This housing ends a robot's forearm and holds the drive that pitches the hand. The datum is the point where pitch and roll axes cross. The forearm arrives parallel to the roll axis, 160 mm along the pitch axis, with a spigot 83.9 mm across that runs from 116 to 92 mm before the datum; eight M5 threads lie at 104. The pitch drive's flange, 95 mm across with twelve M3 on an 84 mm circle, bears 102 mm out; its body is 78 mm across and ends at 254. The hand, 132 mm across, turns from 82 mm inward. Its eight M4 screws, heads 7 mm, on a 107 mm circle, must be driven through the housing from outside. A domed cap, 124 mm across, closes the far end, 240 mm out, with four M3 screws on a 112 mm circle. Two half collars hide the forearm's M5 screws; their four M3 screws go into the face 92 mm before the datum, 64 mm from the forearm's axis and 20 degrees to either side of the line square to both axes. The spigot bends with about 150 N m in a stop. It is splash-proof; 300 a year.

The hand's screws shape this part most. They lie on a 107 mm circle, outside the 102 mm service opening at the far end. So eight 7.5 mm holes are drilled through that rim and again through the drive's seat, and a long key passes through both with the hand turned to one set angle. A screwed cap hides the outer ones.

The body is a barrel round the drive that runs into a rounded bulb toward the forearm. I cast it in A356, in sand, with 5 mm walls. The forearm's spigot enters an 84 mm bore, 26 deep, in a neck 98 mm across. Its 7 mm wall takes the countersunk M5 heads. The spigot has about 0.15 mm of play, which would show at the tool, so the joint is also filled with retaining compound. The collars' M3 x 8 screws reach 5.5 mm into the bulb's face. Holes 12 mm deep would break through it and let splashes in, so these are blind, drilled 7.5 mm deep. The face is about 10 mm thick there, which leaves 2 mm beyond the drill's point; 9 mm would leave under 1 mm, too little for a sand casting.

The mouth ends at 83 mm, 1 mm from the hand, with a rebate for a rubber seal.

The part in CadQuery (millimetres):

```python
"""Wrist housing. The origin is the datum; y is the axis of the pitch joint, J5, and the forearm arrives from -z."""

import math
import cadquery as cq

SEAM = 1
SEAM_RING_T = 5
WRIST_MOUTH = 83
WRIST_R = 66
WRIST_OFFSET, WRIST_NECK_L, WRIST_NECK_R, FOREARM_SPIGOT_L = 160, 116, 49, 24
WRIST_BARREL = [(WRIST_R, WRIST_MOUTH), (68, 120), (69, 160), (68, 200), (65, 240)]
WRIST_BULB = [(z, WRIST_OFFSET, deep, wide) for z, deep, wide in ((FOREARM_SPIGOT_L - WRIST_NECK_L, 73, 59), (-72, 78, 63), (-45, 77, 63), (-15, 72, 54), (20, 55, 36))]
WRIST_COLLAR_SCREWS = (64, 20)
WRIST_CAP = ((62, 0), (58, 14), (49, 28), (38, 38))
CAP_SUNK = 2.5
CAP_RIM = 11
CAP_SCREW_IN = 6
WALL, THIN_WALL, STOCK, PRINT, LEAD_IN = 6, 5, 2.5, 35, 0.6  # each room runs on outside as a core print
FOREARM_SPIGOT_D = 84
FOREARM_SCREWS = 8
FLANGE_SCREWS = 12
ACCESS_D = 7.5
ACCESS_AT = 63
# The pitch drive. Its axis is z, its reducer's flange seats on z = 0, and the output looks up
WIDE = dict(od=95, pcd=84, m=3, carrier=78, carrier_t=4, lip=15, seat_t=9, link_pcd=107, link_n=8, seam_in=59, seam_r=WRIST_R)
PITCH = {3: 0.5, 4: 0.7, 5: 0.8, 6: 1, 8: 1.25, 10: 1.5, 12: 1.75, 16: 2}
CLEAR = {3: 3.4, 4: 4.5, 5: 5.5, 6: 6.6, 8: 9, 10: 11, 12: 13.5}
# axes along -z, -y and +y
BELOW = cq.Location((0, 0, 0), (1, 0, 0), 180)
NEAR = cq.Location((0, 0, 0), (1, 0, 0), 90)
FAR = cq.Location((0, 0, 0), (1, 0, 0), -90)


def lift(z):
    return cq.Location((0, 0, z))


def spin(degrees):
    return cq.Location((0, 0, 0), (0, 0, 1), degrees)


def tilt(degrees):
    return cq.Location((0, 0, 0), (0, 1, 0), degrees)


def polar(r, degrees, z=0):
    return r * math.cos(math.radians(degrees)), r * math.sin(math.radians(degrees)), z


def angles(count, start=0):
    return [start + 360 * k / count for k in range(count)]


def circle(pcd, count, z=0):
    """Places on a bolt circle; they straddle x."""
    return [cq.Location(polar(pcd / 2, a, z)) for a in angles(count, 180 / count)]


def radial(r, degrees, z):
    """Places on a cylinder, each looking outward."""
    return [spin(a) * cq.Location((r, 0, z)) * tilt(90) for a in degrees]


def turned(outline, at):
    """A solid of revolution about z, through corners (radius, z)."""
    solid = cq.Workplane("XZ").polyline(outline).close().revolve(360, (0, 0, 0), (0, 1, 0))
    return cq.Workplane(obj=solid.val().moved(at))


def rod(d, z0, z1, at):
    return turned([(0, z0), (d / 2, z0), (d / 2, z1), (0, z1)], at)


def rounding(curve, end, corner, r):
    """An arc between a curve, near its end (0 or 1), and the straight line from that end to a corner: the curve's parameter where they touch, the arc's middle and its foot on the line."""
    up = cq.Vector(0, 0, 1)
    tip = curve.positionAt(end)
    side = up.cross((cq.Vector(*corner, 0) - tip).normalized()) * (1 if end else -1)
    inward = lambda d: up.cross(curve.tangentAt(d))
    centre = lambda d: curve.positionAt(d) + inward(d) * r
    low, high = end, 0.5
    for _ in range(50):
        d = (low + high) / 2
        if (centre(d) - tip).dot(side) < r:
            low = d
        else:
            high = d
    return curve.paramAt(d), centre(d) - (side + inward(d)).normalized() * r, centre(d) - side * r


def barrel(rows, at, before=(), after=()):
    """A smooth solid of revolution through the rows; straight corners may lead into and out of them."""
    outline = [*before, *rows, *after]
    curve = cq.Edge.makeSpline([cq.Vector(r, z, 0) for r, z in rows])
    edges = [curve]
    if before and after:
        u0, middle0, foot0 = rounding(curve, 0, before[-1], 3)
        u1, middle1, foot1 = rounding(curve, 1, after[0], 3)
        smooth = curve.trim(u0, u1)
        edges = [
            cq.Edge.makeThreePointArc(foot0, middle0, smooth.startPoint()),
            smooth,
            cq.Edge.makeThreePointArc(smooth.endPoint(), middle1, foot1),
        ]
    corners = [*after, (0, outline[-1][1]), (0, outline[0][1]), *before]
    straight = cq.Wire.makePolygon([edges[-1].endPoint(), *[cq.Vector(r, z, 0) for r, z in corners], edges[0].startPoint()])
    section = cq.Sketch().face(cq.Wire.assembleEdges([*edges, *straight.Edges()]))
    solid = cq.Workplane("XZ").placeSketch(section).revolve(360, (0, 0, 0), (0, 1, 0))
    return cq.Workplane(obj=solid.val().moved(at))


def inside(rows, wall, z0, z1):
    """Rows from z0 to z1 that lie one wall within the given ones."""
    curve = cq.Edge.makeSpline([cq.Vector(r, z, 0) for r, z in rows])
    fine = [(curve.positionAt(k / 120), curve.tangentAt(k / 120)) for k in range(121)]
    nearest = lambda z: min(fine, key=lambda spot: abs(spot[0].y - z))
    return [(nearest(z)[0].x - wall / nearest(z)[1].y, z) for z in (z0 + (z1 - z0) * k / 5 for k in range(6))]


def oval(rows, wall=0):
    """A smooth limb along z through oval sections."""
    sections = [
        cq.Wire.makeEllipse(deep - wall, wide - wall, cq.Vector(0, offset, z), cq.Vector(0, 0, 1), cq.Vector(1, 0, 0))
        for z, offset, deep, wide in rows
    ]
    return cq.Workplane(obj=cq.Solid.makeLoft(sections))


def drills(places, d, depth, mouth=None):
    """What holes take away that go in against each place's z; the mouth's corners lead into the bore."""
    outline = [(0, 0), *(mouth or [(d / 2, 0)]), (d / 2, -depth), (0, -depth)]
    return [turned(outline, place * spin(37)).val() for place in places]


def tapped(places, m, length):
    d = m - PITCH[m]
    return drills(places, d, length + 2 * PITCH[m], [(m / 2, 0), (m / 2, -length), (d / 2, -length)])


def countersunk(places, m, depth, over=1):
    """For ISO 10642 heads that end at the places; the cone runs on outward."""
    d, sink = CLEAR[m], 2.24 * m + 2 * over
    return drills([place * lift(over) for place in places], d, depth + over, [(sink / 2, 0), (d / 2, (d - sink) / 2)])


def link_screws(d, z):
    return circle(d["link_pcd"], d["link_n"], z)


J5_IN_WRIST = NEAR * lift(-WRIST_MOUTH - WIDE["lip"]) * spin(-90)
WRIST_RIM = FAR * lift(WRIST_BARREL[-1][1]) * spin(ACCESS_AT)
WRIST_NECK_END = cq.Location((0, WRIST_OFFSET, -WRIST_NECK_L)) * BELOW
WRIST_COLLAR_AT = WRIST_NECK_END * lift(-FOREARM_SPIGOT_L)


def seat(at, bores, spigot=None):
    """What machining an end at z = 0 of its place takes away: bores of (radius, depth), each within the last, and a spigot or rebate of (radius, length, outer radius). The first bore and the spigot get a lead-in."""
    outline, z = [(0, 1), (bores[0][0] + LEAD_IN + 1, 1)], -LEAD_IN
    for r, depth in bores:
        outline, z = outline + [(r, z), (r, -depth)], -depth
    solids = [turned(outline + [(0, z)], at * spin(7))]
    if spigot:
        r, length, outer = spigot
        solids.append(turned([(r - LEAD_IN - 1, 1), (outer + 4, 1), (outer + 4, -length), (r, -length), (r, -LEAD_IN)], at * spin(7)))
    return solids


def drive_seat(d, at):
    deep = d["lip"] + d["carrier_t"]
    return seat(at * lift(d["lip"]), [(d["od"] / 2 + 0.5, deep), (d["carrier"] / 2, deep + d["seat_t"] + 2)], (d["seam_in"], SEAM_RING_T - SEAM, d["seam_r"]))


def drive_seat_room(d, z):
    """The cored opening under a drive's seat, where the reducer's flange lies at z."""
    narrow, wide = d["carrier"] / 2 - STOCK, d["od"] / 2 + 0.5 - STOCK
    floor = z - d["carrier_t"]
    return [(narrow, floor - d["seat_t"] + 2), (narrow, floor + STOCK), (wide, floor + STOCK + 1), (wide, z + d["lip"] + PRINT)]


def drive_holes(d, at):
    return tapped([at * p for p in circle(d["pcd"], FLANGE_SCREWS, -d["carrier_t"])], d["m"], d["seat_t"] + 2)


def cap_seat(cap, rim):
    return seat(rim, [(cap[0][0] + 0.3, CAP_SUNK)])


def cap_screws(cap, z=0):
    return circle(2 * (cap[0][0] - CAP_SCREW_IN), 4, z)


def cap_holes(cap, rim):
    return tapped([rim * p for p in cap_screws(cap, -CAP_SUNK)], 3, 8)


def cap_room(cap, z, lip=10):
    return [(cap[0][0] - CAP_RIM, z - lip), (cap[0][0] - CAP_RIM, z + PRINT)]


def flipped(corners):
    return [(r, -z) for r, z in reversed(corners)]


def casting(skin, room, seats, hole_list):
    link = skin.cut(room)
    for cutter in seats:
        link = link.cut(cutter)
    return cq.Workplane(obj=link.val().cut(*hole_list)).clean()


def half_collar_screws(r, degrees):
    return [cq.Location(polar(r, a)) for a in (degrees, 180 - degrees)]


def collar_screws(at, screws):
    return [at * spin(half) * p for half in (0, 180) for p in half_collar_screws(*screws)]


def forearm_screws(r):
    return [cq.Location((0, WRIST_OFFSET, 0)) * p for p in radial(r, angles(FOREARM_SCREWS, 22.5), FOREARM_SPIGOT_L / 2 - WRIST_NECK_L)]


def is_root(edge):
    """The barrel and the bulb meet in a saddle curve; all their other edges are flat."""
    box = edge.BoundingBox()
    return min(box.xlen, box.ylen, box.zlen) > 1


def wrist_skin():
    """The forearm ends in a bulb, which runs out into the barrel round J5."""
    (face, y, deep, wide), neck = WRIST_BULB[0], WRIST_NECK_R + STOCK
    stock = (face - 2, y, deep - 1, wide - 1)
    return (
        barrel(WRIST_BARREL, FAR * spin(-90))
        .union(oval(WRIST_BULB))
        .edges()
        .filter(is_root)
        .fillet(20)
        .union(oval([stock, (face, y, deep - 0.3, wide - 0.3)]))
        .union(oval([(face - STOCK - 2, y, neck + 0.3, neck + 0.3), stock]))
        .union(rod(2 * neck, -FOREARM_SPIGOT_L, 0, WRIST_NECK_END * spin(90)))
    )


def wrist_room():
    seat_z, rim, bore = -WRIST_MOUTH - WIDE["lip"], WRIST_BARREL[-1][1], FOREARM_SPIGOT_D / 2 - STOCK
    face, y, deep, wide = WRIST_BULB[0]
    floor = (face + WALL + 5, y, deep + 2, wide + 2)  # leaves the face thick enough for the collars' blind holes
    # ring for the J5 screws
    screw_ring = (
        turned([(0, WRIST_MOUTH), (WRIST_R, WRIST_MOUTH), (WRIST_R, 4 - seat_z), (WRIST_R - 12, 13 - seat_z), (0, 13 - seat_z)], FAR * spin(-90))
        .edges(">Y")
        .fillet(5)
    )
    return (
        oval([floor, *WRIST_BULB[2:]], THIN_WALL)
        .union(oval([(face + WALL, y, bore, bore), floor], THIN_WALL))
        .edges(cq.selectors.NearestToPointSelector((0, y, floor[0])))
        .fillet(4)
        .union(rod(2 * bore, -FOREARM_SPIGOT_L - 2 * WALL, PRINT, WRIST_NECK_END * spin(90)))
        .cut(screw_ring)
        .union(barrel(inside(WRIST_BARREL, THIN_WALL, 17 - seat_z, rim - 18), FAR * spin(-90), flipped(drive_seat_room(WIDE, seat_z)), cap_room(WRIST_CAP, rim)))
    )


def wrist_seats():
    neck_seat = seat(WRIST_NECK_END, [(FOREARM_SPIGOT_D / 2, FOREARM_SPIGOT_L + 2)], (WRIST_NECK_R, FOREARM_SPIGOT_L, WRIST_BULB[0][2]))
    return drive_seat(WIDE, J5_IN_WRIST) + cap_seat(WRIST_CAP, WRIST_RIM) + neck_seat


def wrist_holes():
    behind = [tilt(ACCESS_AT) * J5_IN_WRIST * p for p in link_screws(WIDE, WIDE["lip"])]  # the hand's screws go in with J5 at this angle
    access = drills(behind, ACCESS_D, WIDE["lip"] + 19) + drills([WRIST_RIM * p for p in link_screws(WIDE, -CAP_SUNK)], ACCESS_D, 16)
    return drive_holes(WIDE, J5_IN_WRIST) + access + cap_holes(WRIST_CAP, WRIST_RIM) + countersunk(forearm_screws(WRIST_NECK_R), 5, 8)


def wrist_collar_holes():
    return tapped(collar_screws(WRIST_COLLAR_AT, WRIST_COLLAR_SCREWS), 3, 6.5)  # blind, to keep splashes out; the screws reach 5.5 in


def make_wrist_housing():
    return casting(wrist_skin(), wrist_room(), wrist_seats(), wrist_holes() + wrist_collar_holes())


result = make_wrist_housing()
```
